An operator's console rises from a floor plate, and its foot has to join the two and shed dirt toward the operator. Distances run back from the foot's front edge, heights from the floor. The floor plate's top lies at 6 mm; it is 468 mm wide as far back as 426 mm, and runs on as a heel 240 mm wide to 590 mm. The column, 210 mm wide, is cut off along a slope, from 62 mm high at 175 mm back to 117 mm high at 360 mm back. Two 3 mm side plates close the foot, 454 mm apart inside. A push of 110 N at 1.4 m height must pass down through it. 40 a year.

The column's slope, 0.3 in 1, sets the top face. The sheet starts just above the floor plate at the front, follows that slope for nearly 390 mm to a rounded ridge 125 mm high, and drops steeply to the plate at 420 mm. This takes one bend, of about 93°. The steep leg's end is cut square, so its inner edge lies 0.73 mm lower than its outer one. The outer edge stops 1.1 mm above the plate, which leaves 0.37 mm under the inner one; stopped at 0.6 mm, the leg would come 0.13 mm below the plate's top.

The ridge lies 30 mm behind the column's rear edge, so the column stands wholly on the slope. With floor plate and side plates the sheet makes a closed box. The column's side walls stand 122 mm inside the side plates, so the 154 Nm of the push bends the sheet. Taken as a clamped round plate of 440 mm with a stiff middle of 210 mm, it bears about 100 MPa, under half of the 235 MPa at which it yields.

It is 454 mm wide, to fit between the side plates. S235 of 3 mm equals their thickness and welds well. It is laser cut, folded and coated with the console. Without a vent, the air in the welded box would press with 0.6 bar in a coating oven at 200 °C and bulge the sheet. An 8 mm hole in the slope, 270 mm back on the middle line, lets it out into the column.

The part in OpenSCAD (millimetres):

```openscad
// Console foot, drawn on its side: x runs back, with the front edge at -950; y is the height over the floor; the width lies along z, centred.

$fn = 96;

CONSOLE_FOOT_W = 460;
CONSOLE_SOLE_T = 6;
CONSOLE_T = 3;
FOOT_FRONT = -950;
FOOT_RIDGE = -560;
FOOT_BACK = -530;
FOOT_SLOPE = 0.3;
VENT_D = 8;  // lets the box's air into the column in the coating oven
VENT_X = -680;
eps = 0.1;

function polar(r, a) = r * [cos(a), sin(a)];

function normal_angle(a, b) = atan2(b.y - a.y, b.x - a.x) + 90;

function arc(centre, r, from, to, steps = $fn / 4) =
    [for (i = [0 : steps]) centre + polar(r, from + (to - from) * i / steps)];

// A strip with one bend: the sheet lies to the right of the line, which turns right. The inside radius is one thickness.
module folded(line, t, width) {
    a = normal_angle(line[0], line[1]);
    b = normal_angle(line[1], line[2]);
    mitre = (polar(1, a) + polar(1, b)) / (1 + cos(a - b));
    centre = line[1] - 2 * t * mitre;
    linear_extrude(width, center = true)
        polygon(concat(
            [line[0]],
            arc(centre, 2 * t, a, b),
            [line[2], line[2] - polar(t, b)],
            arc(centre, t, b, a),
            [line[0] - polar(t, a)]
        ));
}

function on_foot(x) = [x, CONSOLE_SOLE_T + CONSOLE_T + 0.2 + FOOT_SLOPE * (x - FOOT_FRONT)];

FOOT_LINE = [
    on_foot(FOOT_FRONT),
    on_foot(FOOT_RIDGE),
    [FOOT_BACK, CONSOLE_SOLE_T + 1.1]  // the leg's inner edge lies 0.73 lower
];

difference() {
    folded(FOOT_LINE, CONSOLE_T, CONSOLE_FOOT_W - 2 * CONSOLE_T);
    // vent, square to the slope
    translate(on_foot(VENT_X))
        rotate([90, 0, atan(FOOT_SLOPE)])
            translate([0, 0, -eps])
                cylinder(d = VENT_D, h = CONSOLE_T + 2 * eps);
}
```
